We need the outer end of a small aircraft's left wing, beyond the straight foam panel.

Datum: the nose of the foam's end section, at the level of its flat underside. That section is 118 mm long and 14.5 mm thick, with a 3 mm trailing edge. Three carbon members stick out of it. A 7 mm sleeve, 28 mm aft and 8.5 mm up, projects 10 mm; the 6 mm spar inside it projects 30 mm. A 3 mm pin, 74 mm aft and 4.4 mm up, projects 34 mm.

The tip may reach 250 mm outboard. When the aircraft leans over on landing, the ground is 17 mm below the datum, and rises by 5 mm for every 100 mm outboard and 6 mm for every 100 mm aft. If the tip still catches, count on 20 N at its end. Keep it light; it flies in strong sun. Quantity: 40 a year.

Carried straight out for 190 mm and swept back by 120, the tip would all but touch the ground at its end: 17 - 9.5 - 7 leaves about 0 mm. So it runs nearly straight for 137 mm and then curls up on a 51 mm radius, and its end stands about 40 mm above the joint. The chord shrinks from 118 to 33 mm, and the end is twisted 7 degrees nose-down so that it stalls last.

A thin foam edge would tear on the ground. I print a hollow ASA shell standing on its root, with a 0.85 mm skin of two beads. A 0.93 mm web runs slantwise between the skins for the first 150 mm.

Solid blocks round the spar and pin tie both skins together. With 20 N at the end, the spar's 30 mm socket sees 6 x 20 x 187 / (6 x 30²) = 4 MPa. The step between the sleeve's bore and the spar's is a cone, so it prints without support. Three 4 mm vents open the hollow at the root.

The part in CadQuery (millimetres):

```python
"""Left wing tip. x runs outboard, y aft and z up; the brief's datum lies at (350, 10, -4)."""

import math
import cadquery as cq

PLAY = 0.2  # between printed or routed pieces that are pushed together
ROOT_X = 64
FOAM_END = 350
LE_END = 10
CROWN_END = 10.5
NOSE_Z, FLAT_Z, KNEE_Y, WING_SLOPE = -1, -4, 90, 0.21  # the top is a plane from the knee aft
TE_Y, TE_SWEEP = 128, 0.09  # the trailing edge at the foam's end, and how it runs aft toward the root
EDGE = 3  # foam trailing edges
SPAR_Y, SPAR_Z, SPAR_D, SPAR_LENGTH, SLEEVE_D, SLEEVE_LENGTH = 38, 4.5, 6, 760, 7, 296  # sleeve and spar end in sockets of the printed tip
PIN_D = 3
PIN_Z = 0.4
TIP_PIN_LENGTH = 140
TIP_PIN = (244, 84)
TIP_DIHEDRAL, TIP_RUN, TIP_RADIUS, TIP_ANGLE = 2.5, 137, 51, 52  # the tip runs straight, then curls up
TIP = [(0, LE_END, TE_Y, CROWN_END - FLAT_Z, 0), (65, 38, 134.5, 11, 0), (130, 68, 141, 8, 0), (168, 92, 145, 6, 3), (200, 115, 148, 4, 7)]
TIP_SKIN, TIP_HOLLOW, TIP_WEB = 0.85, 0.9, ((0, 46), (150, 104))  # a shell of two narrow beads over this share of its length, with a shear web
X, Y = cq.Vector(1, 0, 0), cq.Vector(0, 1, 0)


def tan(degrees):
    return math.tan(math.radians(degrees))


def about(middle, size):
    return middle - size / 2, middle + size / 2


def block(xs, ys, zs):
    """Feature: a pad or pocket between limits."""
    size = [b - a for a, b in (xs, ys, zs)]
    return cq.Workplane("XY").box(*size, centered=False).translate((xs[0], ys[0], zs[0]))


def bore(d, start, length):
    """Feature: a round hole."""
    return cq.Workplane("YZ", origin=start).circle(d / 2).extrude(length)


def faired(rows, shares):
    """Rows at these shares of the whole run, on curves that pass through the given ones and never overshoot them."""
    steps = [math.hypot(b[0] - a[0], b[1] - a[1]) for a, b in zip(rows, rows[1:])]
    rates = [[(v - u) / h for u, v in zip(a, b)] for a, b, h in zip(rows, rows[1:], steps)]
    slopes = [rates[0], *([2 * p * q / (p + q) if p * q > 0 else 0 for p, q in zip(a, b)] for a, b in zip(rates, rates[1:])), rates[-1]]
    run, out = [0], []
    for step in steps:
        run.append(run[-1] + step)
    for share in shares:
        k = min(sum(r <= share * run[-1] for r in run), len(steps)) - 1
        t, h = (share * run[-1] - run[k]) / steps[k], steps[k]
        out.append([(1 + 2 * t) * (1 - t) ** 2 * a + t * (1 - t) ** 2 * h * p + t * t * (3 - 2 * t) * b + t * t * (t - 1) * h * q
                    for a, b, p, q in zip(rows[k], rows[k + 1], slopes[k], slopes[k + 1])])
    return out


def trailing_edge(x):
    return TE_Y + TE_SWEEP * (FOAM_END - x)


def wing_back(x, y):
    """The height of the wing's top aft of the knee."""
    return FLAT_Z + EDGE + WING_SLOPE * (trailing_edge(x) - y)


def aerofoil(plane, le, te, top, knee, knee_z, size=1.0, inset=0.0):
    """A flat-bottomed section. size thins what lies aft of the knee and under the nose."""
    flat, tail, knee_z = (NOSE_Z + (z - NOSE_Z) * size for z in (FLAT_Z, FLAT_Z + EDGE, knee_z))
    tail += 10 * inset * (knee_z - tail) / (te - knee) - inset  # a hollow stops ten walls short of the trailing edge
    le, te, top, flat, knee_z = le + inset, te - 10 * inset, top - inset, flat + inset, knee_z - inset
    back = [(root, knee_z + (top - knee_z) * share) for root, share in ((1, 0), (0.88, 0.6), (0.76, 0.93))]
    front = [(root, NOSE_Z + (top - NOSE_Z) * share) for root, share in ((0.64, 1), (0.48, 0.9), (0.32, 0.66), (0.16, 0.32), (0, 0))]
    under = [(root, NOSE_Z + (flat - NOSE_Z) * share) for root, share in ((-0.15, 0.68), (-0.3, 0.96), (-0.42, 1))]
    nose = back + front + under  # by the square root of the distance from the leading edge
    points = [(le + (knee - le) * root ** 2, z) for root, z in nose]
    return (
        cq.Workplane(plane)
        .spline(points, parameters=[1 - root for root, _ in nose])
        .lineTo(te, flat)
        .lineTo(te, tail)
        .close()
        .val()
    )


def tip_section(share, inset=0.0):
    run, le, te, thick, washout = faired(TIP, [share])[0]
    turn = min(max(run - TIP_RUN, 0) / TIP_RADIUS, math.radians(TIP_ANGLE))
    way = cq.Vector(math.cos(turn), 0, math.sin(turn))
    origin = cq.Vector(FOAM_END + TIP_RUN + TIP_RADIUS * way.z, 0, TIP_RADIUS * (1 - way.x) + run * tan(TIP_DIHEDRAL)) + way * (run - TIP_RUN - TIP_RADIUS * turn)
    size, knee = thick / TIP[0][3], le + (te - le) * (KNEE_Y - LE_END) / (TE_Y - LE_END)
    place = (
        cq.Location(cq.Plane(origin + Y * te, Y, way))
        * cq.Location((0, 0, 0), (0, 0, 1), washout)
        * cq.Location((-te, 0, 0))
    )
    return aerofoil(cq.Plane(place), le + inset, te, NOSE_Z + (CROWN_END - NOSE_Z) * size, knee, wing_back(FOAM_END, KNEE_Y), size, inset)  # the swept nose is two walls thick


def tip_body(reach=1.0, inset=0.0):
    return cq.Workplane(obj=cq.Solid.makeLoft([tip_section(reach * k / 20, inset) for k in range(21)]))


def make_left_tip():
    web = [(FOAM_END + x, y) for x, y in TIP_WEB] + [(FOAM_END + x, y + 1) for x, y in TIP_WEB[::-1]]
    room = (
        tip_body(TIP_HOLLOW, TIP_SKIN)
        .cut(block((FOAM_END - 10, FOAM_END + 0.8), (-50, 250), (-50, 50)))
        .cut(block((FOAM_END, SPAR_LENGTH / 2 + 1.5), about(SPAR_Y, SLEEVE_D + 2.2), (-20, 20)))  # the spar's socket ties both skins
        .cut(block((FOAM_END, TIP_PIN[0] + TIP_PIN_LENGTH + 2), about(TIP_PIN[1], PIN_D + 2.2), (-20, 20)))
        .cut(cq.Workplane("XY").polyline(web).close().extrude(20, both=True))
    )
    # the step between the bores prints without support
    step = cq.Solid.makeCone((SLEEVE_D + PLAY) / 2, SPAR_D / 2, 1, cq.Vector(ROOT_X + SLEEVE_LENGTH + PLAY, SPAR_Y, SPAR_Z), X)
    tip = (
        tip_body()
        .cut(room)
        .cut(bore(SLEEVE_D + PLAY, (ROOT_X, SPAR_Y, SPAR_Z), SLEEVE_LENGTH + PLAY))
        .cut(cq.Workplane(obj=step))
        .cut(bore(SPAR_D + PLAY, (0, SPAR_Y, SPAR_Z), SPAR_LENGTH / 2 + 2 * PLAY))
        .cut(bore(PIN_D + PLAY, (*TIP_PIN, PIN_Z), TIP_PIN_LENGTH + 1))
    )
    for y in (27, 54, 73):  # vents
        tip = tip.cut(bore(4, (FOAM_END - 1, y, 2), 3))
    return tip


result = make_left_tip()
```
